Turned by a hand knob, this part draws a retainer plate against the thumb discs of two syringes, so that a bench pump's pusher can pull their plungers as well as push them. Taking the pusher's rear face as zero, the knob bears on that face and has a 5 mm bore 8.5 mm deep; the pusher is 20 mm thick with a 4.3 mm hole, and beyond it an M4 nut, 5 mm long, starts anywhere from 20 to 25 mm as the discs vary up to 5 mm in thickness. The pull reaches 385 N if the motor stalls, the parts are wiped with 70% ethanol, and 800 a year are wanted.

The reach follows from the thickest disc: the nut then ends 25 + 5 = 30 mm from the pusher's rear face, so the shank ends there too and the nut is still engaged, all but the screw's 0.5 mm chamfer. Only the last 12 mm are threaded. That starts at 18 mm, 2 mm before the nearest nut position, and leaves a smooth shank through most of the pusher. At a stall the M4 thread sees 385 / 8.78 = 44 MPa.

The knob end is a 5.04 mm spigot, pressed into the 5 mm bore. The pull tries to draw it out, so the fit has to hold by itself: 385 N over π × 5 × 7.5 = 118 mm² is 3.3 MPa of shear. The spigot starts 0.5 mm inside the knob. Its step therefore can't touch the pusher, and the knob's own face takes the clamping force.

It is turned from stainless 303 bar, which needs no coating against ethanol, with chamfers to start the nut and the press fit.

The part in CadQuery (millimetres):

```python
"""Draw screw. z = 0 is the pusher's rear face; the shank runs along -z to the nut, the spigot along +z into the knob."""

import cadquery as cq

TIGHT = 0.04
DRAW_L = 30
SPIGOT_D = 5
SPIGOT_L = 8


def turned(profile):
    """A piece revolved about z from (radius, z) corners."""
    return cq.Workplane("XZ").polyline(profile).close().revolve(360, (0, 0, 0), (0, 1, 0))


head = (SPIGOT_D + TIGHT) / 2

result = turned([
    (0, -DRAW_L),
    (1.5, -DRAW_L),
    (2, 0.5 - DRAW_L),
    (2, 0.5),
    (head, 0.5),
    (head, SPIGOT_L - 0.3),
    (head - 0.3, SPIGOT_L),
    (0, SPIGOT_L),
])
```
